- Covers the screwed joint between a robot's forearm tube and its first wrist housing, and keeps splashes and dust out of the screw heads.
- Measured from the housing's 87 mm shoulder toward the tube: an 83 mm neck runs from 0 to 10 mm, then an 85 mm collar to 12.5 mm, where the 87 mm tube begins.
- Ten countersunk screws sit round the neck at 4.5 mm, in mouths 7.1 mm wide.
- Neither side moves against the other.
- It must come off for service without tools that scratch paint, and be flush with the tube.
- Volume: 600 a year.

A cover that goes on over an 87 mm tube and then sits in an 83 mm groove has to stretch. I mould it as an endless ring in nitrile rubber. A split plastic ring would leave a gap for water and need a catch.

It fills the groove: 12.5 mm wide and, as moulded, 86.4 mm outside over the neck and 86.8 mm over the collar. The bore is 82.4 mm over the neck, 0.3 mm under the seat on the radius, so it grips without glue. Over the collar it steps to 84.8 mm. Sliding it over the tube stretches it 87 / 82.4, about 6%, which rubber takes easily. The wall is 2 mm over the screws and 1 mm over the collar.

The outside is moulded under the tube's size because the band grows as it is stretched onto its seats. Moulded at 87 mm, it would grow to about 87.6 mm over the neck and 87.2 mm over the collar, and stand 0.3 mm and 0.1 mm proud of the tube. As it is, the fitted band measures 83 + 2 x 2 = 87 mm over the neck and 85 + 2 x 1 = 87 mm over the collar, flush with the tube.

CAD program (OpenSCAD, mm):

```openscad
// Forearm end band. z runs toward the tube, and the housing's shoulder lies at z = -8.

$fn = 240;

NOSE = 2;  // the neck runs on past its groove
COLLAR = 2.5;  // shoulder that the neck stops on
coupling_neck = 41.5;
coupling_groove = 8;
BAND_GRIP = 0.3;  // a band, 50 Shore A, is moulded this much under its seat's radius
link_r = 43.5;
ring_collar = link_r - 1;  // radius of the collar on which the tube's far end stops

// Its outside is moulded under the tube's radius by as much as each seat stretches it, so that it comes flush.
module end_band_section() {
    inside = coupling_neck - BAND_GRIP;
    collar = ring_collar - 0.1;
    over_neck = link_r - BAND_GRIP;
    over_collar = link_r - 0.1;
    polygon([
        [inside, -coupling_groove],
        [over_neck, -coupling_groove],
        [over_neck, NOSE],
        [over_collar, NOSE],
        [over_collar, NOSE + COLLAR],
        [collar, NOSE + COLLAR],
        [collar, NOSE],
        [inside, NOSE]
    ]);
}

rotate_extrude() end_band_section();
```
